Mechanics push this heating coil over a seized nut with the handpiece in line with the bolt. It plugs into the handpiece by its own two legs.

- Work: nuts up to M16, 27.7 mm across corners, entered along the legs' direction.
- Clamp: two parallel bores, 4.5 across, 20 deep and 17 apart, starting 4.5 behind the nose. A screw presses on each leg 8.5 inside the bore.
- Insulation: braided sleeving, 4.1 bore and 6.5 outside, covers all but the plugged ends. It is threaded on beforehand. Heat-shrink binds down each end of it, and reaches 3 mm past the braid onto the rod.
- The turns stand at least 150 mm ahead of the nose.
- Current: 208 A at 41 kHz, up to 25 s from cold, without liquid cooling, close to glowing steel.
- 3,000 a year.

The sleeving and the bores both point to a 4 mm rod. I bend it from one length of ETP copper, about 917 mm, so there is no joint near the glowing nut. The braid goes on while the rod is straight.

Four turns at a radius of 18 mm leave 29.5 mm inside the sleeve, 0.9 a side round an M16 nut. A pitch of 7 keeps the sleeved turns 0.5 apart. The turns' axis lies parallel to the front leg. That leg passes the turns 17.5 mm to the side, which clears their sleeve by 0.6. Where it bends in to the first turn, the two braids press 0.4 into each other, which soft braid takes; the copper stays 2.1 apart. The rear leg leans in by 2° and ends 17.4 from the front one, so the soft legs are set to the bores' 17 by hand.

The legs put the turns about 185 mm ahead of the nose. The last 15 mm of each is bare, so the screw lands well behind the tip, and 0.8 mm chamfers find the bores.

Current fills only the rod's skin, some 3.8 mm². That gives 4.2 mΩ and 180 W, or roughly 115 K in 25 s before the nut's own heat. The sleeving has to stand the rest.

The part in build123d (millimetres):

```python
"""End coil. The origin is the front leg's tip, some 20 behind the handpiece's nose when plugged in; x runs forward along that leg."""

from build123d import *

ROD_D = 4
ROD_CHAMFER = 0.8
BARE = 15
CUFF_NOSE = 3
COIL_R, COIL_PITCH, COIL_TURNS = 18, 7, 4
END_LEG = 209
END_BENDS = (10, 7)
END_TOE = 2
LEG_END = [("FEED", BARE), ("FEED", CUFF_NOSE)]
END_COIL = [*LEG_END, ("FEED", END_LEG), ("TURN", 180), ("BEND", 90, END_BENDS[0]), ("FEED", 7.5), ("TURN", -90), ("BEND", 360 * COIL_TURNS, COIL_R, COIL_PITCH), ("TURN", 90),
            ("BEND", 90 + END_TOE, END_BENDS[1]), ("FEED", END_LEG + END_BENDS[0] - END_BENDS[1] - COIL_TURNS * COIL_PITCH), *LEG_END[::-1]]


def rod_line(moves):
    """The centre line of a bent rod, an edge for each feed and bend. It starts along x and bends toward y, until a TURN swings that side round."""
    at, way, side, edges = Vector(), Vector(1, 0, 0), Vector(0, 1, 0), []
    for move, size, *more in moves:
        if move == "TURN":
            side = side.rotate(Axis((0, 0, 0), way), size)
            continue
        if move == "FEED":
            edges.append(Edge.make_line(at, at + way * size))
        else:
            radius, pitch = (*more, 0)[:2]
            axis, steps = Axis((0, 0, 0), way.cross(side)), round(size / 22.5) if pitch else 2
            points = [at + (side - side.rotate(axis, size * k / steps)) * radius + axis.direction * (pitch * size * k / steps / 360) for k in range(steps + 1)]
            edges.append(Edge.make_spline(points, [way, way.rotate(axis, size)], scale=False) if pitch else Edge.make_three_point_arc(*points))
            way, side = way.rotate(axis, size), side.rotate(axis, size)
        at = edges[-1] @ 1
    return edges


def strand(edges, d, bore=0):
    """A rod or a sleeve along a centre line."""
    with BuildPart() as part:
        with BuildSketch(Plane(edges[0] @ 0, z_dir=edges[0] % 0)):
            Circle(d / 2)
            if bore:
                Circle(bore / 2, mode=Mode.SUBTRACT)
        sweep(path=Wire(edges))
    return part.part


moves = END_COIL

with BuildPart() as rod:
    add(strand(rod_line(moves), ROD_D))
    chamfer(rod.faces().filter_by(GeomType.PLANE).edges(), ROD_CHAMFER)

result = rod.part
```
